Between the gear deck and bottom cover of an outdoor servo, this piece walls in the motor and position sensor and carries off about 2 W in air up to 60 °C. Measured in mm from its lower end (z 0) and mid-case, it meets a bottom cover with a 39.16×18.86 pocket, 0.8 deep, and a 0.6 seal ring to be squeezed to 0.5 on the rim; a 40.5×20.2 deck at z 17.05, whose 16.94 wide spigot reaches 1 down and spans x -18.57 to -1.64, with a film of non-setting sealant in the joint; and M2 screws at x ±17.75, y ±7.6. Inside are a 17 mm motor at x 9.97 down to z 3.3, a 9.5 square sensor with 16.4 long ears at x -10.15, a board 16.4 wide from z 0 to 0.8, and, at the -x end, a rubber lead holder with a 6.6 wide neck up to z 0.95 and a 9 wide collar up to z 1.5; 2,000 a year.

Heat decides the material: 6061 aluminium spreads 2 W round the whole wall, which plastic wouldn't. I mill it from flat bar and anodise it red, with the inside and the lower land masked.

The motor bore is 17.1 mm, so only 0.05 mm of air separates motor and metal. That leaves 1.55 mm of wall at each side. Five grooves, 1 mm wide and 0.5 mm deep, leave 1.05 mm there; I count on no cooling from them. The bore opens into a 17 mm wide room for the sensor, whose outline also locates the deck's spigot.

Below, a land of 39.1×18.8 mm enters the cover's pocket with 0.03 mm a side. It is 1.3 mm high, which leaves the 0.5 mm gap for the seal ring. A 0.95 mm recess takes the 0.8 mm board. The notch for the lead is 6.4 mm wide and 0.8 mm deep, so it squeezes the rubber neck.

The part in build123d (millimetres):

```python
"""Middle case."""

import math
from collections import namedtuple
from build123d import *

LENGTH, WIDTH, CORNER = 40.5, 20.2, 1
SCREW_INSET = 2.5  # case screws from the side and end faces
SCREW_X, SCREW_Y = LENGTH / 2 - SCREW_INSET, WIDTH / 2 - SCREW_INSET
SEAL_GAP = 0.5
LAND_INSET = 0.7  # the land that a case seal is stretched round
LEAD_IN = 0.3
SEAM = 0.15
ROOM_LENGTH, ROOM_WIDTH, ROOM_CORNER, ROOM_RADIUS = 37.2, 17, 4.6, 3.2  # electronics room
Screw = namedtuple("Screw", "d pitch length hole head_d head_h")
CASE_SCREW = Screw(2, 0.4, 30, 2.2, 4, 1.6)
BOTTOM_H = 5.25
BOTTOM_SEAT = 4.45
MIDDLE_SPIGOT = BOTTOM_H + SEAL_GAP - BOTTOM_SEAT
MIDDLE_H = MIDDLE_SPIGOT + 15.75
GROOVES, GROOVE_FIRST, GROOVE_PITCH, GROOVE_W, GROOVE_DEPTH = 5, MIDDLE_SPIGOT + 0.75, 3.1, 1, 0.5
BOARD_RECESS, ROOM_END, MOTOR_PLAY, WING_RADIUS = 0.95, 4.5, 0.05, 0.4
Gear = namedtuple("Gear", "module teeth shift helix face backlash topping", defaults=[0])
FIRST_HELIX = 15
LAST_HELIX = 8
FAST_BACKLASH, SLOW_BACKLASH = 0.02, 0.01  # of the gears, which serve here only to place the motor
TOPPING = 0.15
MOTOR_PINION = Gear(0.3, 9, 0.45, FIRST_HELIX, 2.2, FAST_BACKLASH, TOPPING)
WHEEL_1 = Gear(0.3, 49, -0.45, -FIRST_HELIX, 1.2, FAST_BACKLASH)
PINION_3 = Gear(0.5, 11, 0.45, -LAST_HELIX, 4.8, SLOW_BACKLASH, TOPPING)
OUTPUT_WHEEL = Gear(0.5, 33, -0.45, LAST_HELIX, 4, SLOW_BACKLASH)
OUTPUT_X = -LENGTH / 2 + WIDTH / 2
MOTOR_D = 17
NECK_W = 6.4
COLLAR_T = 1.5
COLLAR_ROOM, COLLAR_ROOM_H, COLLAR_RADIUS = (4, 11.2), 1.6, 1.1


def pitch_radius(gear):
    return gear.module * gear.teeth / 2 / math.cos(math.radians(gear.helix))


CENTRE_X = OUTPUT_X + pitch_radius(OUTPUT_WHEEL) + pitch_radius(PINION_3)
MOTOR_X = CENTRE_X + pitch_radius(WHEEL_1) + pitch_radius(MOTOR_PINION)
CASE_SCREWS = [(x, y) for x in (-SCREW_X, SCREW_X) for y in (-SCREW_Y, SCREW_Y)]


def case_outline(z=0, inset=0):
    with BuildSketch(Plane.XY.offset(z)) as outline:
        Rectangle(LENGTH, WIDTH)
        chamfer(outline.vertices(), CORNER)
        if inset:
            offset(amount=-inset, kind=Kind.INTERSECTION)
    return outline.sketch


def land_outline(z=0, play=0):
    with BuildSketch(Plane.XY.offset(z)) as outline:
        inset = LAND_INSET - play
        RectangleRounded(LENGTH - 2 * inset, WIDTH - 2 * inset, SCREW_INSET - inset)
    return outline.sketch


def room_outline(z=0, corner=ROOM_CORNER):
    """The room for the board: its corners are cut off to pass the case screws."""
    with BuildSketch(Plane.XY.offset(z)) as outline:
        Rectangle(ROOM_LENGTH, ROOM_WIDTH)
        chamfer(outline.vertices(), corner)
        fillet(outline.vertices(), ROOM_RADIUS)
    return outline.sketch


def sensor_room_outline(z=0):
    """The part of the room that lies under the output."""
    with BuildSketch(Plane.XY.offset(z)) as outline:
        add(room_outline())
        split(bisect_by=Plane.YZ.offset(ROOM_END), keep=Keep.BOTTOM)
        fillet(outline.vertices().group_by(Axis.X)[-1], ROOM_RADIUS)
    return outline.sketch


def passage_outline(z=0):
    """Through the middle case: the sensor room, and the motor bore that opens into it."""
    with BuildSketch(Plane.XY.offset(z)) as outline:
        add(sensor_room_outline())
        with Locations((MOTOR_X, 0)):
            Circle(MOTOR_D / 2 + MOTOR_PLAY)
        fillet(outline.vertices().filter_by_position(Axis.X, ROOM_END - 1, ROOM_END + 1), WING_RADIUS)
    return outline.sketch


def notch_outline(z=0):
    """The grommet's way through the end wall."""
    with BuildSketch(Plane.XY.offset(z)) as outline:
        with Locations((-LENGTH / 2, 0)):
            Rectangle(LENGTH - ROOM_LENGTH + 2 * COLLAR_T, NECK_W)
    return outline.sketch


def collar_room_outline(z=0):
    with BuildSketch(Plane.XY.offset(z)) as outline:
        with Locations(((COLLAR_ROOM[0] - ROOM_LENGTH) / 2, 0)):
            RectangleRounded(*COLLAR_ROOM, COLLAR_RADIUS)
    return outline.sketch


def outer_edges(part, z):
    """The outer edges of the flat faces at height z."""
    return [e for f in part.faces().filter_by(Plane.XY).filter_by_position(Axis.Z, z - 1e-4, z + 1e-4) for e in f.outer_wire().edges()]


with BuildPart() as middle:
    extrude(case_outline(MIDDLE_SPIGOT), MIDDLE_H - MIDDLE_SPIGOT)
    chamfer(outer_edges(middle, MIDDLE_H), SEAM)
    extrude(land_outline(), MIDDLE_SPIGOT)
    chamfer(outer_edges(middle, 0), LEAD_IN)
    for k in range(GROOVES):
        z = GROOVE_FIRST + k * GROOVE_PITCH
        extrude(case_outline(z) - case_outline(z, GROOVE_DEPTH), GROOVE_W, mode=Mode.SUBTRACT)
    extrude(passage_outline(), MIDDLE_H, mode=Mode.SUBTRACT)
    extrude(room_outline(), BOARD_RECESS, mode=Mode.SUBTRACT)
    extrude(notch_outline(), BOTTOM_H - BOTTOM_SEAT, mode=Mode.SUBTRACT)
    extrude(collar_room_outline(), COLLAR_ROOM_H, mode=Mode.SUBTRACT)
    with Locations(*CASE_SCREWS):
        Hole(CASE_SCREW.hole / 2, MIDDLE_H)

result = middle.part
```
